- Lid of a stirred glass culture vessel; carries all fittings. Datum: centre of its top face, z up.
- Glass: ground rim at z -8, 242 outside, mouth 180.
- Hard ring between lid and rim: 240 outside, 3 thick, bore flaring from 221.1 to 222.3 downward; it snaps on.
- Seal: 200 x 5 O-ring on the rim, squeezed 20%.
- M6 studs: radius 128, at 90°, -30°, -150°.
- M30x1.5 (0,0); M16x2 (-46,55); M20x1.5 (-14,-72): 2 mm O-rings.
- M10x1, 1.5 mm O-rings: (-60,-26) (-5,46) (-5,-37) (21,-54) (28,67) (-44,26) (-39,-15) (31,-24) (20,37) (58,54).
- PG13.5 electrodes, 12x2.5 O-rings 12 deep: (52,31) (55,-28) (77,3) (-65,-2) (-7,76).
- Sparger (-40,-53): 11.9 shank, sealed in a 12 mm bore by its own 9.5x1.5 O-ring at z -8, put in from below; 18 mm collar, 14 across flats, top at z -12.5, turned 18°.
- M5x0.5 posts: (±24,122).
- 0.5 bar; steam 121 °C; 300 yearly.

The plate touches culture and steam, so it is 316, turned from a plate blank, then drilled, tapped, milled and satin-finished.

It is stepped to save weight. The rim, 278 mm across, is 5 mm thick; the middle is 15 mm, which gives the electrode ports their 12 mm depth and still leaves a 3 mm floor. That middle is a 177 mm spigot, which finds the mouth with 1.5 mm a side.

Between them a 222 mm land ends at z -7.5, 0.5 mm above the glass. Its edge is undercut to hold the hard ring. The seal's groove is 3.5 mm deep, so 4 mm remain for the 5 mm cord. Land, groove, undercut and the rim's underside are turned in one chucking: the groove's floor lies 1 mm above that underside, where the hard ring bears, and this step and the ring's 3 mm set the squeeze.

Each port from M10 to M30 has a counterbore as deep as 80% of its O-ring's cord. A milled pocket, 14.2 mm wide, keeps the sparger from turning. The stud slots are open outward.

CAD program (build123d, mm):

```python
"""Headplate."""

from build123d import *

STUD_R = 128
STUD_TURNS = (-150, -30, 90)
MOUTH_D = 180
LID_D = 278
LID_RIM = 5
LID_LAND = 7.5
LID_T = 15
STUD_SLOT = 6.6
LID_LAND_D, LID_SPIGOT = 222, MOUTH_D - 3
LINER_BARB = 0.6
LID_GROOVE = 204
LID_GROOVE_W = 6.6
LID_GROOVE_H = 3.5
SQUEEZE = 0.8  # of its cord is left to an O-ring
M10, M16, M20, M30 = (10, 1, 1.5), (16, 2, 2), (20, 1.5, 2), (30, 1.5, 2)  # ISO metric ports: thread, pitch, O-ring cord
PG_D = 20.4
PG_PITCH = 1.41
PG_DEEP = 12
PG_TAP = 9.8
PROBE_HOLE = 12.4
CONDENSER_AT, FEED_AT, SPARGER_AT, HARVEST_AT = (-46, 55), (-14, -72), (-40, -53), (-60, -26)
SEPTUM_AT, LEVEL_AT, PT1000_AT = (-5, 46), (-5, -37), (21, -54)
PH_AT, OXYGEN_AT, TURBIDITY_AT = (52, 31), (55, -28), (77, 3)
PLUGS = [(-44, 26), (-39, -15), (31, -24), (20, 37), (58, 54)]
RELIEF_AT = (28, 67)
PG_PLUGS = [(-65, -2), (-7, 76)]
POSTS = [(-24, 122), (24, 122)]
PORTS = [((0, 0), M30), (CONDENSER_AT, M16), (FEED_AT, M20), *[(at, M10) for at in (HARVEST_AT, SEPTUM_AT, LEVEL_AT, PT1000_AT, RELIEF_AT, *PLUGS)]]
PG_PORTS = [PH_AT, OXYGEN_AT, TURBIDITY_AT, *PG_PLUGS]
SPARGER_TURN = 18
SPARGER_HOLE = 12
KEY_Z = -12.5
KEY_POCKET = (20, 14.2, 3.5)
CUT = Mode.SUBTRACT


def turned(*profile, mode=Mode.ADD):
    """Revolves corners (diameter, z) about Z into the part being built."""
    with BuildPart() as body:
        with BuildSketch(Plane.XZ):
            with BuildLine():
                Polyline(*dict.fromkeys((d / 2, z) for d, z in profile), close=True)
            make_face()
        revolve(axis=Axis.Z)
    add(body.part, mode=mode)


def barrel(d, z0, z1, low=0, high=0, mode=Mode.ADD):
    """A round step from z0 up to z1, its low and high edges chamfered; a negative chamfer flares, as at a bore's mouth."""
    turned((0, z0), (d - 2 * low, z0), (d, z0 + abs(low)), (d, z1 - abs(high)), (d - 2 * high, z1), (0, z1), mode=mode)


def tube(d, wall, z0, z1):
    with BuildPart() as body:
        barrel(d, z0, z1)
        barrel(d - 2 * wall, z0, z1, mode=CUT)
    return body.part


def seal_seat(size):
    """Diameter and depth of the counterbore for a port's O-ring."""
    d, _, cord = size
    return d + 2.7 * cord, SQUEEZE * cord


def headplate_disc():
    with BuildPart() as disc:
        barrel(LID_D, -LID_RIM, 0, 0.5, 0.5)
        turned((0, -LID_LAND), (LID_LAND_D, -LID_LAND), (LID_LAND_D - 2 * LINER_BARB, -LID_RIM), (0, -LID_RIM))  # a dovetail for the hard ring
        barrel(LID_SPIGOT, -LID_T, -LID_LAND, low=2)  # centres in the glass
    return disc.part


with BuildPart() as lid:
    add(headplate_disc())
    add(tube(LID_GROOVE + 2 * LID_GROOVE_W, LID_GROOVE_W, -LID_LAND, LID_GROOVE_H - LID_LAND), mode=CUT)
    for at, size in PORTS:
        seat, deep = seal_seat(size)
        with Locations(at):
            CounterBoreHole(size[0] / 2, seat / 2, deep)
    with Locations(*PG_PORTS):
        CounterBoreHole(PROBE_HOLE / 2, (PG_D - PG_PITCH) / 2, PG_DEEP)
        Hole(PG_D / 2, PG_TAP)
    with BuildSketch(Plane.XY.offset(KEY_Z)):
        with Locations(SPARGER_AT):
            RectangleRounded(*KEY_POCKET, rotation=SPARGER_TURN)
    extrude(amount=-LID_T, mode=CUT)
    with Locations(SPARGER_AT):
        barrel(SPARGER_HOLE, KEY_Z, 0, low=-0.8, mode=CUT)
    with Locations(*POSTS):
        Hole(2.5)
    with BuildSketch():
        with Locations(*[Rot(0, 0, turn) for turn in STUD_TURNS]):
            SlotCenterPoint((LID_D / 2, 0), (STUD_R - 0.5, 0), STUD_SLOT)
    extrude(amount=-LID_T, mode=CUT)

result = lid.part
```
